Datum: joint face, z rearward, y up.

- Job: rear casing of a water-cooled servo motor, IP65; 2,000 a year.
- Stator casing: bore 110, free for 6; winding 103.4 across, to z 11.2; on it a phase header, 17 wide, at y 36 to 48, to z 21.1, whose 15 x 8 plug comes in from above; 4 mm dowel at (12, -58), 8 proud.
- Eight M5 tie screws reach z 8 at (±22, ±55.8), (±55.8, ±22).
- Eight 7 mm water tubes, 5 proud, each with a 7 x 1.5 O-ring, at (±31, ±53), (±53, ±31). Join the pairs at three corners; the lower +x corner gets two G1/4 ports. Water with corrosion inhibitor, 6 bar, drainable.
- Bearing 47 x 14 from z 13, then a 2 mm spring. The ring must slide, even 20 K warmer. Load 360 N.
- Power connector on top: y 67, z 18.5, four M3 on a 28 square, 21 mm opening, earth terminal inside. A second earth point, M5, outside at the rear.
- Sensor cover at z 39.5: pilot 80 x 4, four M4 on a 93 circle at 40°, 140°, 220°, 320°.
- Sensor coupler, 4.2 x 5, passes at radius 35, 240°, with a 4.5 x 1.8 finger on its outer side, to radius 38.5.
- Four M8 flange screws, one at each corner on a 130 circle, are turned from behind with a 6 mm key.

Three jobs meet here: a sliding bearing, water links and the electrical exits. Sand-cast grey iron keeps the bearing fit when warm, and one core forms the room for the wiring.

- The seat is 47.03 mm. A ring 20 K warmer grows by 0.011 mm, so it still slides. A shoulder behind takes the spring.
- The water links are drilled across the corners and shut with 8 mm plugs. Slanted bores lead to the two upper ones. This avoids thin cores that could not be cleaned.
- The ports get 22 mm bosses, faced flat for their seals.
- A web in the lower corner has an M10 x 1 drain thread at the lower link. The two lowest tubes lie 12 mm below it and empty through the lower port, so open both and blow air in at the upper port, or the tubes above the drain stay full. The web stands in the way of one flange screw, which takes a ball-end key tilted 5°.
- The top pad is milled at y 67. The 21 mm lead way has a 23 mm seat, 4 deep, for a clamp that holds the leads.
- The earth terminal gets a machined pad under the lead way, where it can be reached.
- A 9 mm hole passes the sensor's coupler.

The model, in build123d:

```python
"""Rear shield."""

import math
from collections import namedtuple
from functools import cache
from build123d import *

Corner = namedtuple("Corner", "kind size")
Drilling = namedtuple("Drilling", "d depth thread thread_depth mouth point reamed", defaults=(0, 0, 0.3, 140, False))
FLAT = 180


def rnd(radius):
    return Corner("round", radius)


def cham(length):
    return Corner("chamfer", length)


def tan(degrees):
    return math.tan(math.radians(degrees))


def polar(radius, degrees):
    return radius * math.cos(math.radians(degrees)), radius * math.sin(math.radians(degrees))


def spot(origin, outward):
    """The mouth of a hole."""
    return Plane(origin, z_dir=outward).location


def eightfold(along, out):
    return [(sx * a, sy * b) for sx, sy in ((1, 1), (-1, 1), (-1, -1), (1, -1)) for a, b in ((out, along), (along, out))[::sx * sy]]


FORWARD = (0, 0, -1)
REARWARD = (0, 0, 1)
UP = (0, 1, 0)
DOWN = (0, -1, 0)
QUARTERS = (0, 90, 180, 270)
HALF, DRAFT = 63, 1
HOUSING_AT, HOUSING_L, REAR_L = 70, 62, 39.5
REAR_AT = HOUSING_AT + HOUSING_L
GLAND_DEPTH = 1.2
GLAND_W = 2
MOUNT_ANGLES = [45 + a for a in QUARTERS]
REAR_BEARING, REAR_BEARING_AT = (20, 47, 14), 145
REAR_SEAT_PLAY = 0.03
REAR_SEAT_R, REAR_BEARING_END, SPRING_L = (REAR_BEARING[1] + REAR_SEAT_PLAY) / 2, REAR_BEARING_AT + REAR_BEARING[2], 2
SPIGOT_PLAY = 0.035
SLOTS = 12
STATOR_R = 55
SLOT_ANGLE = 360 / SLOTS
TEETH = [90 + SLOT_ANGLE * (k + 0.5) for k in range(SLOTS)]
SLOT_MIDDLES = [a + SLOT_ANGLE / 2 for a in TEETH]
SENSOR_SLOT = 4
SENSOR_ANGLE = SLOT_MIDDLES[SENSOR_SLOT]
DOWEL_D = 4
PIPE_ALONG = 31
PIPE_OUT = 53
PIPES = eightfold(PIPE_ALONG, PIPE_OUT)
PIPE_D, WATER_D, PIPE_PROUD = 7, 6, 5
PIPE_SEAT = Drilling(PIPE_D + 0.4, PIPE_PROUD + 0.5, mouth=0)
PIPE_GLAND = Drilling(PIPE_D + 2 * GLAND_DEPTH, GLAND_W + 0.4, mouth=0.5, point=FLAT)  # the mouth is 0.4 wider than the O-ring
PLUG_D = 8
PLUG_L = 3
PLUG_SINK = 0.4
TIES = eightfold(22, 55.8)
GUIDE = (12, -58)
GUIDE_PROUD = 8
GUIDE_HOLE = Drilling(DOWEL_D + 0.1, GUIDE_PROUD + 1, mouth=0.5)
SPIGOT_GLAND = 2
REAR_SPIGOT_L, SEAT_PAD_R, SEAT_PAD_H = 5.5, 51.5, 0.5
REAR_HUB_AT, REAR_WALL_AT, REAR_SHOULDER_R = 12, 29.5, 19.5
REAR_SEAT_END = REAR_BEARING_END + SPRING_L - REAR_AT
COVER_PILOT_R = 40
COVER_PILOT_L = 4
REAR_FLOOR = REAR_L - COVER_PILOT_L - 0.5
POWER_AT, POWER_PAD, POWER_HOLE_D, POWER_SCREW_PITCH = 18.5, 67, 21, 28
CLAMP_D = 23
CLAMP_T = 4
REAR_SIDE = [(22, POWER_PAD + 2), (31, 62.4, rnd(6)), (39, 61.6, rnd(2.5)), (39.5, 47.2, rnd(3)), (47.2, 39.5, rnd(3)), (61.6, 39, rnd(2.5)),
             (62.6, 27.5, rnd(6)), (66.5, 15, rnd(6)), (62.6, 10.5, rnd(3)), (62.6, -13.5, rnd(3)), (66.6, -21.5, rnd(8)), (62.4, -30, rnd(3)),
             (61.6, -39, rnd(2.5)), (47.2, -39.5, rnd(3)), (39.5, -47.2, rnd(3)), (39, -61.6, rnd(2.5)), (20, -HALF, rnd(30))]
WEB_FACE, WEB_W, WEB_L = 71, 29, 30.5
REAR_BORE_R, REAR_CAST_R = 52, 49.5
REAR_ROOM = [(REAR_BORE_R, 11.5), (REAR_CAST_R, 14), (REAR_CAST_R - 0.2, 18, rnd(3)), (41, REAR_WALL_AT, rnd(3)), (29, REAR_WALL_AT, rnd(3)), (28.3, REAR_HUB_AT, rnd(1.5))]
REAR_BORE = [(REAR_SEAT_R, REAR_HUB_AT, cham(0.8)), (REAR_SEAT_R, REAR_SEAT_END), (REAR_SHOULDER_R, REAR_SEAT_END), (REAR_SHOULDER_R, REAR_FLOOR)]
EARTH_BOSS, EARTH_BOSS_D, EARTH_BOSS_H = (-57, -23), 15, 6
EARTH_INSIDE, EARTH_SEAT, EARTH_STOCK = (0, 35.5), 27, 1.5  # under the lead way
SENSOR_WAY_R, SENSOR_WAY_D = 35, 9  # passes the sensor's coupler
PORTS, PORT_BOSS_D, PORT_FACE_D, PORT_FACE = [(51, -25.5), (25.5, -51)], 22, 23, REAR_L - 0.2  # G1/4 to ISO 1179-1
UPPER_LINK_AT, UPPER_LINK_IN, LOWER_LINK_AT, DRAIN_SEAT = 32.5, 3.5, 19, 48.5
UPPER_MOUTHS = [spot((s * 59.9, 17.1, UPPER_LINK_AT), (s, -1, 0)) for s in (-1, 1)]
LOWER_MOUTH = Plane((-24, -58, LOWER_LINK_AT), x_dir=(-1, -1, 0), z_dir=(1, -1, 0)).location
LOWER_FACE_W, LOWER_FACE_RUN = 10, 14  # a spot face in the underside, square to the lower link and open to one side
DRAIN = spot((-DRAIN_SEAT, -DRAIN_SEAT, LOWER_LINK_AT), (-1, -1, 0))
POWER_SCREWS = [(a * POWER_SCREW_PITCH / 2, b * POWER_SCREW_PITCH / 2) for a, b in ((1, 1), (-1, 1), (-1, -1), (1, -1))]
COVER_SCREW_R, COVER_SCREW_ANGLES = 46.5, (40, 140, 220, 320)
COVER_SCREWS = [polar(COVER_SCREW_R, a) for a in COVER_SCREW_ANGLES]
REAR_HOLES = {
    "tie thread": (Drilling(4.2, 12.5, 5, 10), [spot((*p, 0), FORWARD) for p in TIES]),
    "water bore": (Drilling(WATER_D, LOWER_LINK_AT + 6.5, mouth=0), [spot((x, y, 0), FORWARD) for x, y in PIPES if y < 0]),
    "pipe seat": (PIPE_SEAT, [spot((*p, 0), FORWARD) for p in PIPES]),
    "pipe gland": (PIPE_GLAND, [spot((*p, 0), FORWARD) for p in PIPES]),
    "dowel hole": (GUIDE_HOLE, [spot((*GUIDE, 0), FORWARD)]),
    "earth seat": (Drilling(9, EARTH_STOCK, mouth=0, point=FLAT), [spot((*EARTH_INSIDE, EARTH_SEAT - EARTH_STOCK), FORWARD)]),
    "earth thread": (Drilling(3.3, 11, 4, 9.5, mouth=0), [spot((*EARTH_INSIDE, REAR_FLOOR), REARWARD)]),
    "sensor way": (Drilling(SENSOR_WAY_D, 8.5, mouth=0), [spot((*polar(SENSOR_WAY_R, SENSOR_ANGLE), REAR_FLOOR), REARWARD)]),
    "cover thread": (Drilling(3.3, 11.5, 4, 9.2), [spot((*p, REAR_L), REARWARD) for p in COVER_SCREWS]),
    "port face": (Drilling(PORT_FACE_D, REAR_L - PORT_FACE, mouth=0, point=FLAT), [spot((*p, REAR_L), REARWARD) for p in PORTS]),
    "water port": (Drilling(11.8, 18, 13.16, 12), [spot((*p, PORT_FACE), REARWARD) for p in PORTS]),
    "outer earth thread": (Drilling(4.2, 12.5, 5, 10), [spot((*EARTH_BOSS, REAR_L - SEAT_PAD_H + EARTH_BOSS_H), REARWARD)]),
    "lead way": (Drilling(POWER_HOLE_D, 29, mouth=0, point=FLAT), [spot((0, POWER_PAD, POWER_AT), UP)]),
    "clamp seat": (Drilling(CLAMP_D, CLAMP_T, mouth=0, point=FLAT), [spot((0, POWER_PAD, POWER_AT), UP)]),
    "connector thread": (Drilling(2.5, 9, 3, 7), [spot((a, POWER_PAD, POWER_AT + b), UP) for a, b in POWER_SCREWS]),
    "slanted bore": (Drilling(WATER_D - 0.5, 30, mouth=0, point=118), [spot((x, y, 4), (math.copysign(UPPER_LINK_IN, x), UPPER_LINK_IN, 4 - UPPER_LINK_AT)) for x, y in PIPES if y > 0]),
    "plug seat": (Drilling(PLUG_D, PLUG_L + PLUG_SINK, mouth=0, point=FLAT), [*UPPER_MOUTHS, LOWER_MOUTH]),
    "upper link": (Drilling(WATER_D, 49, mouth=0), UPPER_MOUTHS),
    "lower link": (Drilling(WATER_D, 45.5, mouth=0), [LOWER_MOUTH]),
    "drain face": (Drilling(19, 2.5, mouth=0, point=FLAT), [DRAIN * Pos(Z=2.5)]),
    "drain thread": (Drilling(9, 10.5, 10, 8.6), [DRAIN]),
}


def outline(points):
    """A closed outline; a point's third item rounds or chamfers its corner."""
    area = sum(a[0] * b[1] - b[0] * a[1] for a, b in zip(points, [*points[1:], points[0]]))
    with BuildSketch() as sketch:
        Polygon(*[p[:2] for p in points][::1 if area > 0 else -1], align=None)
        for x, y, corner in (p for p in points if len(p) == 3):
            vertex = min(sketch.vertices(), key=lambda v: math.hypot(v.X - x, v.Y - y))
            (fillet if corner.kind == "round" else chamfer)(vertex, corner.size)
    return sketch.sketch


def half_section(points):
    """The (radius, z) outline of a round shape."""
    return Plane.XZ * outline(points)


def ring_section(inner, outer, start, end, edge=0):
    corner = (cham(edge),) if edge else ()
    return half_section([(inner, start, *corner), (outer, start, *corner), (outer, end, *corner), (inner, end, *corner)])


def gland(bore_r, start):
    """An O-ring groove in a spigot."""
    return ring_section(bore_r - GLAND_DEPTH, bore_r + 0.5, start, start + GLAND_W)


def symmetric(half):
    return [*half, *[(-p[0], *p[1:]) for p in reversed(half) if p[0]]]


@cache
def drilled(hole, approach=0.5):
    """The room that a drill, its tap and its countersink clear, from Z = 0 down."""
    r, top = hole.d / 2, (hole.thread or hole.d) / 2
    mouth = [(top + hole.mouth, approach), (top + hole.mouth, 0), (top, -hole.mouth)] if hole.mouth else [(top, approach)]
    thread = [(top, -hole.thread_depth), (r, -hole.thread_depth)] if hole.thread else []
    tip = 0 if hole.point == FLAT else r / tan(hole.point / 2)
    with BuildPart() as room:
        revolve(half_section([(0, approach), *mouth, *thread, (r, -hole.depth), (0, -hole.depth - tip)]), Axis.Z)
    return room.part


def holes(table):
    return [place * drilled(hole, 15 if name == "plug seat" else 0.5) for name, (hole, places) in table.items() for place in places]


def rear_body():
    """The rear shield's cast outside: connector pad, two swellings a side, the drain's web and the earth boss."""
    diagonal = Vector(polar(1, MOUNT_ANGLES[2]))
    with BuildPart() as web:
        with BuildSketch(Plane((0, 0, 0), x_dir=diagonal, z_dir=REARWARD)):
            with Locations((WEB_FACE, 0)):
                Rectangle(14, WEB_W, align=(Align.MAX, Align.CENTER))
        extrude(amount=WEB_L, taper=DRAFT)
        fillet(web.edges().group_by(Axis.Z)[-1].filter_by(Axis((0, 0, 0), diagonal)), 9)
    with BuildPart() as body:
        extrude(outline(symmetric(REAR_SIDE)), REAR_L - SEAT_PAD_H, taper=DRAFT)
        fillet(body.edges().group_by(Axis.Z)[-1], 1.2)
        add(web.part)
        with BuildSketch(Plane.XY.offset(REAR_L - SEAT_PAD_H - 2)):
            with Locations(EARTH_BOSS):
                Circle(EARTH_BOSS_D / 2)
        extrude(amount=EARTH_BOSS_H + 2, taper=2)
        fillet(body.edges().group_by(Axis.Z)[-1], 1.5)
    return body.part


def port_bosses(stock=0):
    with BuildPart() as bosses:
        with BuildSketch(Plane.XY.offset(REAR_L - 3)):
            with Locations(*PORTS):
                Circle(PORT_BOSS_D / 2 + 0.1)
        extrude(amount=3 + stock, taper=2)
    return bosses.part


def earth_pad():
    with BuildPart() as pad:
        with BuildSketch(Plane((*EARTH_INSIDE, EARTH_SEAT - EARTH_STOCK))):
            Rectangle(11, 20)
        extrude(amount=5, taper=-20)
    return pad.part


with BuildPart() as shield:
    add([rear_body(), port_bosses()])
    split(bisect_by=Plane((0, POWER_PAD, 0), z_dir=DOWN))
    revolve(half_section([(0, -REAR_SPIGOT_L), (STATOR_R - SPIGOT_PLAY, -REAR_SPIGOT_L, cham(0.5)), (STATOR_R - SPIGOT_PLAY, 1), (SEAT_PAD_R, 1), (SEAT_PAD_R, REAR_L), (0, REAR_L)]), Axis.Z)
    revolve(half_section([(0, -REAR_SPIGOT_L), (REAR_BORE_R, -REAR_SPIGOT_L), *REAR_ROOM, *REAR_BORE, (COVER_PILOT_R, REAR_FLOOR),
                          (COVER_PILOT_R, REAR_L - 0.7), (COVER_PILOT_R + 0.7, REAR_L), (0, REAR_L)]), Axis.Z, mode=Mode.SUBTRACT)
    add(earth_pad())
    revolve(gland(STATOR_R, -SPIGOT_GLAND - GLAND_W), Axis.Z, mode=Mode.SUBTRACT)
    with BuildSketch(Plane(LOWER_MOUTH)):  # spot face of the lower plug
        with Locations((LOWER_FACE_RUN / 2, 0)):
            SlotCenterToCenter(LOWER_FACE_RUN, LOWER_FACE_W)
    extrude(amount=LOWER_FACE_RUN, mode=Mode.SUBTRACT)
    add(holes(REAR_HOLES), mode=Mode.SUBTRACT)

result = shield.part
```
